A portable instrument of 1.1 kg stands on four corner pieces and is often knocked over. This is the one at the right rear. Datum: the instrument's middle at ground level, x forward to the user, y out to the user's right, z up, in mm.

- It carries its share of the weight at z 0, and takes falls from 0.5 m onto concrete.
- The case's underside is at z 5. Its side is at y 58.5 at z 33 and leans in 1° above and below that height. The rear corner is cut from (-54, 58.5) to (-59, 53).
- An ear projects to y 60.3 over x -47.5 to -38.5 and z 30 to 41.
- Through the ear, at x -43 and z 37, goes an M3 screw with a 5.7 head. It bears on a metal spacer 1.5 long, with a 4.5 neck and a 7 x 0.5 flange on the ear.
- The case ends at z 33, where a separate shell carries on upward; only the ear rises past the joint, outside the shell. The corner piece is glued to the case.
- Wet ground, sun and frost.
- Yearly need: 2,000.

EPDM stands sun, frost and wet ground, and gives under a blow. Compression moulding suits a thick rubber piece with an open back.

The foot runs from x -60 to -42 and is 5 mm thick, which fills the space under the case. From it the rubber climbs past the cut corner and up to the screw. A narrow strip, 3.5 mm high, runs forward along the case's lower edge to x -10.

Two tall treads at the corner reach y 64, 3.5 mm beyond the skin, so a blow from the side meets them before the skin. Their edges are bevelled, and the mould parts just below their foot.

Around the screw the back is hollowed to fit the ear. The metal spacer carries the clamping force, while a 1.3 mm rubber web is nipped between its flange and the screw head. Treads on both sides also reach y 64 and shield the head.

The head overlaps the web by only 0.6 mm all round, so the screw alone can't hold the piece. Foot, strip and skin are glued to the case up to z 33. No glue goes on the shell above, which must still lift off.

The model, in FreeCAD:

```python
"""Right rear bumper."""

import math

import FreeCAD as App
import Part
from FreeCAD import Vector

DRAFT = 1
HALF_W = 58.5
CASE_Z = 5
SHELL_Z = 33
SKIRT_Z = 72
PLAN = [(-59, 53), (-54, HALF_W), (40, HALF_W), (49, 50)]  # outlines are given by their right half
LOW_SCREW_X, LOW_SCREW_Z, TREAD_Y, BUMPER_Y = -43, 37, 60.5, 62
EAR_Y = 60.3
SPACER_D = 4.5
SPACER_FLANGE = 7


def both(half):
    """A symmetric outline from its right half."""
    return [(x, -y) for x, y in half] + half[::-1]


def face(points):
    """A flat face from its corners."""
    return Part.Face(Part.makePolygon(points + points[:1]))


def side(outline, y0, y1, radius):
    """A plate from its side view in x and z, with rounded corners."""
    plate = face([Vector(x, y0, z) for x, z in outline]).extrude(Vector(0, y1 - y0, 0))
    corners = [e for e in plate.Edges if abs(e.tangentAt(e.FirstParameter).y) > 0.99]
    return plate.makeFillet(radius, corners)


def rectangle(x0, x1, z0, z1):
    return [(x0, z0), (x1, z0), (x1, z1), (x0, z1)]


def drafted(outline, z, height, draft):
    """A convex, counterclockwise outline extruded from z, narrowing by the draft angle."""
    inset = abs(height) * math.tan(math.radians(draft))
    start = [Vector(x, y, z) for x, y in outline]
    count = len(start)
    end = []
    for i, point in enumerate(start):
        before = (point - start[i - 1]).normalize()
        after = (start[(i + 1) % count] - point).normalize()
        shift = (after - before) * (inset / before.cross(after).z)
        end.append(point + shift + Vector(0, 0, height))
    faces = [face(start), face(end)]
    for i in range(count):
        j = (i + 1) % count
        faces.append(face([start[i], start[j], end[j], end[i]]))
    return Part.makeSolid(Part.makeShell(faces))


def tread(x0, x1, z0, z1, y0, y1):
    """A block of a bumper, with bevelled edges."""
    r = 1.2
    ym = y1 - 0.8
    inset = 0.8 * math.tan(math.radians(40))

    def section(a0, a1):
        return [(a0, y0), (a1, y0), (a1, ym), (a1 - inset, y1), (a0 + inset, y1), (a0, ym)]

    across = face([Vector(x, y, z0 + r) for x, y in section(x0, x1)]).extrude(Vector(0, 0, z1 - z0 - 2 * r))
    upright = face([Vector(x0 + r, y, z) for z, y in section(z0, z1)]).extrude(Vector(x1 - x0 - 2 * r, 0, 0))
    corners = []
    for x, out_x in ((x0 + r, -1), (x1 - r, 1)):
        for z, out_z in ((z0 + r, -1), (z1 - r, 1)):
            half = [(0, y0), (r, y0), (r, ym), (r - inset, y1), (0, y1)]
            profile = face([Vector(x + out_x * a, y, z) for a, y in half])
            corners.append(profile.revolve(Vector(x, y0, z), Vector(0, -out_x * out_z, 0), 90))
    return across.multiFuse([upright] + corners).removeSplitter()


def case_form():
    """The case and shell, with the ear at the bumper's screw."""
    outline = both(PLAN)
    shell = drafted(outline, SHELL_Z, SKIRT_Z - SHELL_Z, DRAFT)
    case = drafted(outline, SHELL_Z, CASE_Z - SHELL_Z, DRAFT)
    ear_foot = Part.makeBox(9, EAR_Y - HALF_W + 1, 3, Vector(LOW_SCREW_X - 4.5, HALF_W - 1, SHELL_Z - 3))
    ear = drafted(
        rectangle(LOW_SCREW_X - 4.5, LOW_SCREW_X + 4.5, HALF_W, EAR_Y),
        SHELL_Z,
        LOW_SCREW_Z + 4 - SHELL_Z,
        DRAFT / 2,
    )
    return shell, case, ear_foot, ear


def make_right_rear_bumper():
    part = side(
        [(-34.5, 28), (-34.5, 44.5), (-56, 44.5), (-60, 30), (-60, 0), (-47, 0), (-45, 3), (-10, 3), (-10, 6.5), (-45, 6.5), (-45, 28)],
        57.7,
        TREAD_Y,
        1.4,
    )
    pad = side(rectangle(-52, -34.5, 28, 44.5), TREAD_Y, BUMPER_Y, 2)
    foot = side(rectangle(-60, -42, 0, CASE_Z), 48, 57.7, 1)
    part = part.fuse(pad).fuse(foot)
    for z0, z1 in ((0.5, 14), (15.5, 27)):
        part = part.fuse(tread(-58, -49, z0, z1, TREAD_Y, 64))

    # the block at the screw
    for x0, x1 in ((LOW_SCREW_X - 8, LOW_SCREW_X - 1), (LOW_SCREW_X + 1, LOW_SCREW_X + 8)):
        part = part.fuse(tread(x0, x1, LOW_SCREW_Z - 5, LOW_SCREW_Z + 5, BUMPER_Y, BUMPER_Y + 2))
    part = part.removeSplitter()
    for d, y0, y1 in (
        (6.4, BUMPER_Y, BUMPER_Y + 2),
        (SPACER_D, 50, BUMPER_Y),
        (SPACER_FLANGE + 0.2, 50, BUMPER_Y - 1.3),
    ):
        part = part.cut(Part.makeCylinder(d / 2, y1 - y0, Vector(LOW_SCREW_X, y0, LOW_SCREW_Z), Vector(0, 1, 0)))

    # its seat on case and shell
    for form in case_form():
        part = part.cut(form)
    recess = Part.makeBox(9.2, EAR_Y - 0.05 - 50, 11.2, Vector(LOW_SCREW_X - 4.6, 50, LOW_SCREW_Z - 1.5 - 5.6))
    return part.cut(recess).removeSplitter()


result = make_right_rear_bumper()
Part.show(result)
```
